This part joins a drone's lift motor to the end of its arm and shelters the motor's speed controller.

Datum: where rotor axis and arm axis cross; x outward along the arm, z up.
- Motor: 90 mm foot, four M4 threads on a 56 mm circle at 45°, phase wires leaving downward at x = 33.
- Arm: 35 mm tube ending at x = -50, with a 3.1 mm hole in its underside at x = -57 that sets the angle. The leads come through the tube.
- A separate clamp half lies on top of the tube from x = -50 to -94, with 3.4 mm holes at x = -58 and -86, y = ±24.
- Controller: 68 mm round with flats at x = ±26, which let the phases past, 16 mm thick, with a 46 mm heat plate 4.5 mm proud on top that must touch metal.
- A flat 90 mm lid closes the underside, with 3.4 mm holes on a 79 mm circle at 45°.
- Loads: 140 N up, 5 N m about the rotor axis.
- Spray, dust, 40 °C.
- 1,200 a year.

Motor seat, housing and tube seat have to stay square to each other, so I mill them in one piece from 6061-T6. It also carries the controller's heat to the air.

The housing is 90 mm round and 42 mm high, with 2.5 mm walls and a 4 mm deck. The controller's plate touches the deck between the motor screws; its 4.5 mm step clears their 4 mm heads. The pocket is 38 mm deep, so its corners have an 8.5 mm radius for a stout cutter. Four pillars take the lid's M3 screws. Three grooves, 1 mm deep, add cooling surface outboard.

The part ends in the lower half of the tube clamp, 44 mm long. Thrust presses its near edge up against the tube, and the clamp half above takes only about 140 x 50 / 44 = 160 N at the far end. A tapped M3 hole lets a screw's tip enter the tube. A 24 mm bore leads the wires in, and a 20 x 8 mm slot lets the phases through.

The part in CadQuery (millimetres):

```python
"""Motor mount. Carries the motor, houses its controller, and ends in the lower half of the tube clamp."""

import math
import cadquery as cq

SIDES = (1, -1)
PITCH = {3: 0.5, 4: 0.7, 5: 0.8}  # ISO metric coarse
CLEAR = {3: 3.4, 4: 4.5, 5: 5.5}
OUTER_D = 35
MOUNT_D, MOUNT_HALF, MOUNT_WALL, MOUNT_DECK = 90, 21, 2.5, 4
NECK_X, NECK_HALF = -50, 28
SADDLE_L, SADDLE_D, SADDLE_EAR = 44, 41, 7
SPLIT = 0.5  # half the gap of a split clamp
SADDLE_SCREWS = [(NECK_X - x, s * 24) for x in (8, 36) for s in SIDES]
SADDLE_PEG_X = NECK_X - 7
LID_PCD = 79
LID_TAP = 8
MOTOR_PCD = 56
PHASE_SLOT_X, PHASE_SLOT = 33, (20, 8)
NECK_BORE = 24
COOLING_ZS, COOLING_W, COOLING_DEPTH, COOLING_SPAN, COOLING_END_R = (-14, -8, -2), 3, 1, 60, 20


def sin(angle):
    return math.sin(math.radians(angle))


def cos(angle):
    return math.cos(math.radians(angle))


def polar(radius, angle):
    return (radius * cos(angle), radius * sin(angle))


def on_circle(diameter, count=4, start=45):
    return [polar(diameter / 2, start + k * 360 / count) for k in range(count)]


def holes(diameter, places, z0, z1):
    return cq.Workplane("XY", origin=(0, 0, z0)).pushPoints(places).circle(diameter / 2).extrude(z1 - z0)


def blind_taps(size, places, z0, z1):
    """Threads from z0 to z1, drilled three pitches further."""
    drilled = holes(size - PITCH[size], places, z0, z1 + math.copysign(3 * PITCH[size], z1 - z0))
    return holes(size, places, z0, z1).union(drilled)


def split_ring(outside, bore, width, ear, radius, plane, length, side=1):
    """Half a clamp ring with an ear at each side, on one side of the split."""
    half = plane.center(0, side * (SPLIT + outside / 2)).rect(width, outside).extrude(length)
    return (
        plane.circle(outside / 2).extrude(length)
        .union(plane.rect(width, 2 * (SPLIT + ear)).extrude(length))
        .edges("|X")
        .edges(cq.selectors.BoxSelector((-200, -outside / 2, -outside), (200, outside / 2, outside)))
        .fillet(radius)
        .cut(plane.circle(bore / 2).extrude(length))
        .intersect(half)
    )


COOLING_PATH_R = MOUNT_D / 2 - COOLING_DEPTH + COOLING_END_R

mount = (
    cq.Workplane("XY")
    .circle(MOUNT_D / 2)
    .extrude(MOUNT_HALF, both=True)
    .union(cq.Workplane("XY").box(-NECK_X, 2 * NECK_HALF, 2 * MOUNT_HALF).translate((NECK_X / 2, 0, 0)))
    .edges("|Z")
    .edges(cq.selectors.BoxSelector((-MOUNT_D / 2, -NECK_HALF - 1, -1), (-1, NECK_HALF + 1, 1)))
    .fillet(10)
)

neck = cq.Workplane("YZ", origin=(NECK_X, 0, 0))
mount = mount.union(split_ring(SADDLE_D, OUTER_D, 2 * NECK_HALF, SADDLE_EAR, 6.5, neck, -SADDLE_L, -1))
keel, flank = (SADDLE_D / 2 - MOUNT_HALF * cos(30)) / sin(30), (SADDLE_D / 2 * sin(30), -SADDLE_D / 2 * cos(30))  # a flat for the peg's head
mount = mount.union(
    neck.polyline([(-keel, -MOUNT_HALF), (keel, -MOUNT_HALF), flank, (-flank[0], flank[1])]).close().extrude(-SADDLE_L)
)

inner, outer, end = COOLING_PATH_R - COOLING_END_R, COOLING_PATH_R + COOLING_END_R, COOLING_SPAN / 2
for z in COOLING_ZS:
    mount = mount.cut(
        cq.Workplane("XY", origin=(0, 0, z))
        .moveTo(*polar(inner, -end))
        .threePointArc((inner, 0), polar(inner, end))
        .tangentArcPoint(polar(outer, end), relative=False)
        .threePointArc((outer, 0), polar(outer, -end))
        .tangentArcPoint(polar(inner, -end), relative=False)
        .close()
        .extrude(COOLING_W)
    )

# the pocket is drawn 8.5 too small and grown, which rounds its corners beside the lid bosses
pocket_depth = 2 * MOUNT_HALF - MOUNT_DECK
pocket = (
    cq.Workplane("XY", origin=(0, 0, -MOUNT_HALF))
    .circle(MOUNT_D / 2 - MOUNT_WALL - 8.5)
    .extrude(pocket_depth)
    .cut(holes(2 * (4 + 8.5), on_circle(LID_PCD), -MOUNT_HALF - 1, MOUNT_HALF))
    .faces(">Z")
    .wires()
    .toPending()
    .offset2D(8.5)
    .extrude(-pocket_depth, combine=False)
)
mount = mount.cut(pocket)

mount = (
    mount
    .cut(cq.Workplane("XY").center(PHASE_SLOT_X, 0).slot2D(*PHASE_SLOT, 90).extrude(MOUNT_HALF))
    .cut(neck.circle(NECK_BORE / 2).extrude(-NECK_X))
    .cut(holes(CLEAR[4], on_circle(MOTOR_PCD), 0, MOUNT_HALF))
    .cut(blind_taps(3, on_circle(LID_PCD), -MOUNT_HALF, LID_TAP - MOUNT_HALF))
    .cut(holes(3, [*SADDLE_SCREWS, (SADDLE_PEG_X, 0)], 0, -MOUNT_HALF))
)

result = mount
```
